- Purpose: tie a telescopic arm's inner stage to the belt that moves it.
- Datum: a point in the middle of the stage's flat face; x out of the face, y sideways, z along the arm. The face is 60 mm wide.
- Stage: M5 screws come through it on a 32 mm square around the datum.
- Guide: blocks begin at z = ±33.5, and the rail between them runs 12.5 mm in front of the face.
- Belt: HTD 5M, 20 mm wide, centred on y = −82. Its toothed side lies in the plane x = 0 and the teeth point toward +x.
- A counter-plate presses on the belt's back, with M5 screws at y = −63, z = ±14.
- Load: 420 N along z, when 19 kg is lifted at 12.2 m/s².
- Yearly need: 500.

A flat bar reaches from the stage to the belt. The rail leaves 12.5 mm, so the bar is 10 mm thick and runs 2.5 mm clear of it. Its 50 mm length along the arm leaves 8.5 mm to each guide block.

Nine grooves at 5 mm pitch take the belt's teeth, so each tooth carries 420 / 9 = 47 N and the belt cannot creep through the clamp. They are 2.2 mm deep and open at the bar's end, where the belt can be laid in from the side.

The belt runs on past the bar at z = ±25. With the nine grooves alone, the next tooth on each side, about 3 mm wide, would land with 1.5 mm on the ungrooved edge and keep the belt off its seat. So two more grooves of the same width and depth lie at z = ±25, half of each falling on the bar; the nine whole ones carry the load.

The belt pulls 66 mm beside the nearest stage screws. With two screw holes taken off, the bar's section there has 78 000 mm⁴ and sees 420 × 66 × 25 / 78 000 = 9 MPa, little for 6061-T6.

All six screw holes are tapped M5 right through, so no nuts have to be held behind the bar. The piece is sawn from 50 × 10 bar; only grooves and threads need the mill.

The part in build123d (millimetres):

```python
"""Stage grip."""

from functools import cache
from build123d import *

X = Vector(1, 0, 0)
CUT = Mode.SUBTRACT
G20 = dict(w=20, h=15.5, seat=7, hole=6, bore=9.5, top=28, under=6, block_w=42, block_l=69, square=32, m=5, deep=7)
ROLLER_W = 24
ARM_Y = 24
ROLLER_FACE_Y = -45
DOUBLING_W = 20
DOUBLING_Y = ROLLER_FACE_Y - 1 - ROLLER_W / 2
STAGE2 = (50, 60)
GRIP_Y = (-71, -33)
GRIP_L = 50
GRIP_SCREW_Y = -39
GRIP_SCREWS = (-14, 14)
STAGE_GRIP_T = 10
GRIP_HEEL, GRIP_GROOVES, GRIP_DEPTH = DOUBLING_Y + DOUBLING_W / 2 + 3, [5 * k for k in range(-5, 6)], 2.2  # for HTD 5M teeth; the outer two lie half on the bar


def span(size, middle=0):
    return middle - size / 2, middle + size / 2


def square(side, u=0, v=0):
    return [(u + a, v + b) for a in span(side) for b in span(side)]


def on_x(x, points):
    return [(x, y, z) for y, z in points]


def box(x, y, z, mode=Mode.ADD):
    with Locations((min(x), min(y), min(z))):
        Box(abs(x[1] - x[0]), abs(y[1] - y[0]), abs(z[1] - z[0]), align=Align.MIN, mode=mode)


def rods(points, way, d, length, mode=Mode.ADD):
    with Locations(*[Plane(Vector(p), z_dir=way) for p in points]):
        Cylinder(d / 2, length, align=(Align.CENTER, Align.CENTER, Align.MIN), mode=mode)


def holes(points, way, d, depth):
    rods(points, way, d, depth, CUT)


def slots(plane, points, size, angle, depth):
    with BuildSketch(plane) as field, Locations(*points):
        SlotOverall(*size, rotation=angle)
    extrude(field.sketch, amount=depth, mode=CUT)


def at_x(x):
    """Sketch in y and z, extrude toward +x."""
    return Plane.YZ.offset(x)


def grip_grooves(x, y):
    slots(at_x(x), [(GRIP_HEEL - 21 - y, z) for z in GRIP_GROOVES], (40, 3), 0, GRIP_DEPTH)


@cache
def make_stage_grip():
    """Lies on the stage between the guide blocks and reaches out sideways to the belt."""
    with BuildPart() as part:
        box((0, STAGE_GRIP_T), (GRIP_Y[0] - ARM_Y, STAGE2[1] / 2), span(GRIP_L))
        grip_grooves(0, ARM_Y)
        holes(on_x(0, square(G20["square"]) + [(GRIP_SCREW_Y - ARM_Y, z) for z in GRIP_SCREWS]), X, 5, STAGE_GRIP_T)
    return part.part


result = make_stage_grip()
```
